Between the last elbow and the wrist of a small space arm we need a hollow skin. Two a year. Frame: z along the elbow's axis; mm.

The elbow's hub, 12 outside and 8 inside, is screwed into a metal insert that is bonded into the skin, 15 outside, z 1.7 to 7.5. Both have a notch 2 wide and 1 deep at +x on top, and screws at z 4.7 from +y and -x. The elbow's fixed housing, 18 in diameter, stands in the mouth up to z -0.2, and the joint's stop lugs reach 1.7. The skins part at z -6, where the neighbour is 26 across.

The wrist's datum is (4.4, -63.7, 6.5), its axis (-0.11, -0.99, -0.06). The skins part 4.5 before it, at 21 across. From there its 18 mm housing is bonded in, to 29.6 behind the datum, and a 10 mm motor goes on to 48.4. The housing's rear notch, 2 x 1.5, faces (0.81, -0.12, 0.57). On the side away from it a circuit board, 11 x 23 x 0.8, lies along the motor, from 24 to 47 behind the datum, its outer face 6.3 off the axis.

One lead runs inside. The elbow drives with up to 0.9 N m.

Within some 60 mm the skin turns through about a right angle and swallows a motor that reaches 44 mm back from the wrist's seam. The straight run there is only 36 mm long, so the motor's tail passes the second bend by 8 mm.

I solve that with width: the tube is 21 mm across at the wrist and that bend, and swells to 26.5 mm at the elbow's mitre. The tail and the lead's loop lie in the wider part, which also meets the 26 mm neighbour.

A tapering, twice-bent hollow is a job for sintering, in PA12 with 1.5 mm walls; the powder comes out through the seats. Round the wrist's housing 1.4 mm is left, and between the bends the wall thins to 1.0 mm beside the elbow's mitre and to 0.7 mm in the crook of the second bend. That is enough: even in a round tube of 18 mm with a 0.7 mm wall, 0.9 N m makes only 6 MPa, and PA12 bears some 45. At the mouth the bore is 18.8 mm, so the skin turns round the fixed housing with 0.4 mm to spare.

Insert and housing are glued into seats 0.2 mm larger. A small tooth in each seat finds its notch and sets the angle. Two 3.4 mm holes lead to the hub screws.

The part in CadQuery (millimetres):

```python
"""Upright link."""

import math
import cadquery as cq

SMALL_CUP = (12.7, 0.2, 6.7)  # flexspline: pitch circle, wall, length
GEAR_ROOM = 0.5  # from the wave generator to the motor's wall
GAP = 0.4  # between the shells
BEARING = (10, 15, 3)  # ISO 15, 61700
HOUSING_D = 18
LIP = 1
BEARING_SPACING = 3  # a second outer spacer carries the angle board
ANGLE_BOARD = (14.8, 7.6, 0.8)
CHAMBER = 2.6  # room for the slack coil
MOTOR_WALL = 1.6
MOTOR_SEAT = 4.2
FRONT_BEARING_Z = -GAP / 2 - LIP - BEARING[2]
REAR_BEARING_Z = FRONT_BEARING_Z - BEARING_SPACING - BEARING[2]
ANGLE_BOARD_Z = REAR_BEARING_Z - BEARING_SPACING  # its front
BOSS_Z = ANGLE_BOARD_Z - ANGLE_BOARD[2] - CHAMBER
WALL_Z = BOSS_Z - SMALL_CUP[2] - GEAR_ROOM
MOTOR_Z = WALL_Z - MOTOR_WALL
HOUSING_END = MOTOR_Z - MOTOR_SEAT
HUB_D = 12
HUB_TOP = 7.5
HUB_BORE = 8
INSERT_D = 15
HUB_KEY, HOUSING_KEY = (2, 1), (2, 1.5)  # notches for the links' teeth: width, depth
LUG_TOP = 1.7  # of the shaft's lug and flange
HUB_SCREW_Z = 4.7
HUB_ANGLES = (90, 180)
LEAD_IN = 0.3
SEAT_SHOULDER = (16.4, 1.4)  # in the links: bore, length
SEAT_END = HOUSING_END - SEAT_SHOULDER[1]
WALL = 1.5
SEAT_PLAY = 0.2  # two bond lines
TOOTH_PLAY = 0.3
ACCESS_D = 3.4  # over the hub screws


def way(azimuth, elevation):
    a, e = math.radians(azimuth), math.radians(elevation)
    return cq.Vector(math.cos(e) * math.cos(a), math.cos(e) * math.sin(a), math.sin(e))


KNEE_IN = cq.Vector(50, -153, 144)
KNEE_OUT = cq.Vector(17.5, -192, 148)
UPRIGHT = cq.Vector(6.5, -182.5, 168.5)
WRIST = cq.Vector(5, -173, 214)

# The link's two joints: knee, wrist
AXES = [(KNEE_OUT - KNEE_IN).normalized(), (WRIST - UPRIGHT).normalized()]
SEAMS = [KNEE_OUT - AXES[0] * 13.5, WRIST - AXES[1] * 10.5]  # elbows and wrist part square beside their mitres
SEAM_D = [26, 21]
NOSE = [6, 4.5]
MIDDLE = -135  # of the knee's range, from the pose as drawn
SEAT_SIDE = [way(320, -30), way(175, 0)]  # away from each joint board
MITRES = [(KNEE_OUT, 26.5, way(-170, 18), AXES[0]), (UPRIGHT, 21, way(89, 28), AXES[1])]


def joint_plane(k):
    """The cartridge's frame at axis k, with -y toward its seat side."""
    return cq.Plane(SEAMS[k] + AXES[k] * NOSE[k], AXES[k].cross(SEAT_SIDE[k]), AXES[k])


SEAT = [cq.Location(joint_plane(k)) for k in range(2)]
HUB = SEAT[0] * cq.Location(cq.Vector(0, 0, 0), cq.Vector(0, 0, 1), -MIDDLE)
FAR = HUB.inverse * SEAT[1]

# The sections of the link, from its hub to the next seam
LINK_ROWS = [
    (SEAMS[0] + AXES[0] * (GAP / 2), SEAM_D[0], AXES[0], None),
    *MITRES,
    (SEAMS[1] - AXES[1] * (GAP / 2), SEAM_D[1], AXES[1], None),
]


def sections(rows, wall):
    """Each row as an ellipse (centre and two half axes), clocked so that the runs between them don't twist."""
    out = []
    for centre, d, normal, run in rows:
        tube = cq.Plane(centre, None, run or normal)
        u, v = [
            (w - tube.zDir * (w.dot(normal) / tube.zDir.dot(normal))) * (d / 2 - wall)
            for w in (tube.xDir, tube.yDir)
        ]
        if out:
            along = (centre - out[-1][0]).normalized()
            p, q = [w - along * w.dot(along) for w in out[-1][1:]]
            turn = math.atan2(p.dot(v) - q.dot(u), p.dot(u) + q.dot(v))
            u, v = u * math.cos(turn) + v * math.sin(turn), v * math.cos(turn) - u * math.sin(turn)
        out.append((centre, u, v))
    return out


def mitred_tube(wall=0):
    """The solid that the link's skin encloses, in its hub's frame."""
    quarters = [
        cq.Edge.makeCircle(1, cq.Vector(0, 0, 0), cq.Vector(0, 0, 1), a, a + 90)
        for a in (0, 90, 180, 270)
    ]
    wires = []
    for centre, u, v in sections(LINK_ROWS, wall):
        columns = [w.toTuple() for w in (u, v, u.cross(v).normalized(), centre)]
        stretch = cq.Matrix([list(row) for row in zip(*columns)])  # unit circle to ellipse
        wires.append(cq.Wire.assembleEdges([q.transformGeometry(stretch) for q in quarters]))
    return cq.Workplane(obj=cq.Solid.makeLoft(wires, True).moved(HUB.inverse))


def bore(d, low, high):
    return cq.Workplane("XY").workplane(offset=low).circle(d / 2).extrude(high - low)


def turned(profile):
    """A solid of revolution about z, from diameters and heights."""
    return cq.Workplane("XZ").polyline([(d / 2, z) for d, z in profile]).close().revolve(360, (0, 0), (0, 1))


def hub_seat():
    """Room for the insert, the housing's nose, both stop lugs and the lead."""
    mouth, seat = GAP / 2 - NOSE[0], INSERT_D + SEAT_PLAY
    groove_d, floor = HOUSING_D + 2 * GAP, LUG_TOP + GAP
    return turned([
        (0, mouth - 1),
        (groove_d, mouth - 1),
        (groove_d, floor),
        (seat + 2 * LEAD_IN, floor),
        (seat, floor + LEAD_IN),
        (seat, HUB_TOP),
        (HUB_BORE + 2, HUB_TOP),
        (HUB_BORE + 2, HUB_TOP + 1.6),
        (0, HUB_TOP + 1.6),
    ])


def housing_seat():
    mouth, seat = -GAP / 2 - NOSE[1], HOUSING_D + SEAT_PLAY
    room = turned([
        (0, mouth + 1),
        (seat + 2 * LEAD_IN, mouth + 1),
        (seat + 2 * LEAD_IN, mouth),
        (seat, mouth - LEAD_IN),
        (seat, HOUSING_END),
        (SEAT_SHOULDER[0], HOUSING_END),
        (SEAT_SHOULDER[0], SEAT_END - 0.1),
        (0, SEAT_END - 0.1),
    ])
    board_way = cq.Solid.makeCylinder(
        seat / 2, HOUSING_END - SEAT_END + 0.1, cq.Vector(0, 0, SEAT_END - 0.1), cq.Vector(0, 0, 1), 120
    )  # the shoulder is left out where the board passes
    return room.union(cq.Workplane(obj=board_way).rotate((0, 0, 0), (0, 0, 1), 30))


room = (
    mitred_tube(WALL)
    .cut(bore(SEAM_D[0] + 3, -NOSE[0] - 1, HUB_TOP + 1.2))
    .cut(bore(SEAM_D[1] + 1, SEAT_END, 1).val().moved(FAR))
)
link = mitred_tube().cut(room).cut(hub_seat()).cut(housing_seat().val().moved(FAR))

for angle in HUB_ANGLES:
    access = (
        cq.Workplane("YZ", origin=(HUB_D / 2, 0, HUB_SCREW_Z))
        .circle(ACCESS_D / 2)
        .extrude(HUB_D * 3 / 4)
        .rotate((0, 0, 0), (0, 0, 1), angle)
    )
    link = link.cut(access)

# tooth for the notches of insert and hub
hub_tooth = (
    cq.Workplane("XY")
    .box(2.8, HUB_KEY[0] - TOOTH_PLAY, 2 * HUB_KEY[1] - TOOTH_PLAY)
    .translate((INSERT_D / 2 - 1, 0, HUB_TOP))
)

# tooth for the housing's notch
housing_tooth = (
    cq.Workplane("XY")
    .box(HOUSING_KEY[0] - TOOTH_PLAY, 1.2, 2 * HOUSING_KEY[1] - TOOTH_PLAY)
    .translate((0, -HOUSING_D / 2 + 0.3, HOUSING_END))
)

result = link.union(hub_tooth).union(housing_tooth.val().moved(FAR))
```
